- Carries a boxed starter battery outside the frame of a field vehicle.
- Datum: centre of the battery box, on its underside.
- Box: 200 mm in x, 300 mm in y.
- Support: one 50.8 mm square steel frame rail along y, from x = -166 to x = -115.2, its top level with this part's underside. Nothing supports the other side.
- Two M6 rods that hold the battery down pass at x = -92 and x = +92, y = 0, with nuts underneath.
- Load: 18 kg at the centre; allow three times that over bumps.
- Hands reach round it when the battery is changed. Dust, dew and some acid.
- One a year.

The box hangs beside its rail, so this is a cantilever. At three times its weight, 18 kg pulls 530 N at 115 mm from the rail's outer edge: 61 N m.

A flat S235 plate, 4.76 mm thick and 320 mm wide, bends at about 50 MPa. That leaves no need for ribs or folds, and the plate is simply laser cut.

It measures 273 x 320 mm. It stands 15 mm past the box at the outer side and 10 mm at each end. On the other side it lies 42.8 mm deep on the rail and stops 8 mm short of the rail's inner edge, which leaves a ledge for the weld. Two 6.6 mm holes pass the rods.

The corners are rounded to 10 mm and the outline is broken by 0.3 mm, since hands come here. Paint follows welding.

The model, in build123d:

```python
"""Battery tray. z = 0 is its underside, 4.76 mm below the brief's datum; x and y are the same."""

from build123d import *

Z = Vector(0, 0, 1)
SIDES = (-1, 1)
CUT = Mode.SUBTRACT
TUBE = 50.8
HALF = TUBE / 2
PLATE_5 = 4.76
EDGE_BREAK = 0.3  # pieces too long for the tumbler are dressed by hand before they are coated
CLEAR = {3: 3.4, 4: 4.5, 5: 5.5, 6: 6.6, 8: 9, 10: 11, 12: 13.5}
SIDE_X = 279.4  # middle of the side members
INNER_X = SIDE_X - HALF
BATTERY_X = 420
BATTERY_BOX = (200, 300, 205)
TIE_ROD_X = 92


def plate(t, outline, holes=(), r=0):
    """A flat plate on z = 0 from its corners, which are rounded to r. holes: (x, y, d)."""
    with BuildPart() as part:
        with BuildSketch() as blank:
            Polygon(*outline, align=None)
            if r:
                fillet(blank.vertices(), r)
            for x, y, d in holes:
                with Locations((x, y)):
                    Circle(d / 2, mode=CUT)
        extrude(amount=t, dir=Z)
    return part.part


def make_battery_tray_blank():
    w, l, _ = BATTERY_BOX
    outline = [(INNER_X + 8 - BATTERY_X, -l / 2 - 10), (w / 2 + 15, -l / 2 - 10), (w / 2 + 15, l / 2 + 10), (INNER_X + 8 - BATTERY_X, l / 2 + 10)]
    return plate(PLATE_5, outline, [(s * TIE_ROD_X, 0, CLEAR[6]) for s in SIDES], r=10)


sheet = make_battery_tray_blank()
t = PLATE_5

with BuildPart() as part:
    add(sheet)
    rims = [face for face in part.faces() if any(abs(edge.length - t) < 0.001 for edge in face.edges())]
    chamfer([edge for face in rims for edge in face.edges() if edge.length > 2 * t and not edge.is_closed], EDGE_BREAK)

result = part.part
```
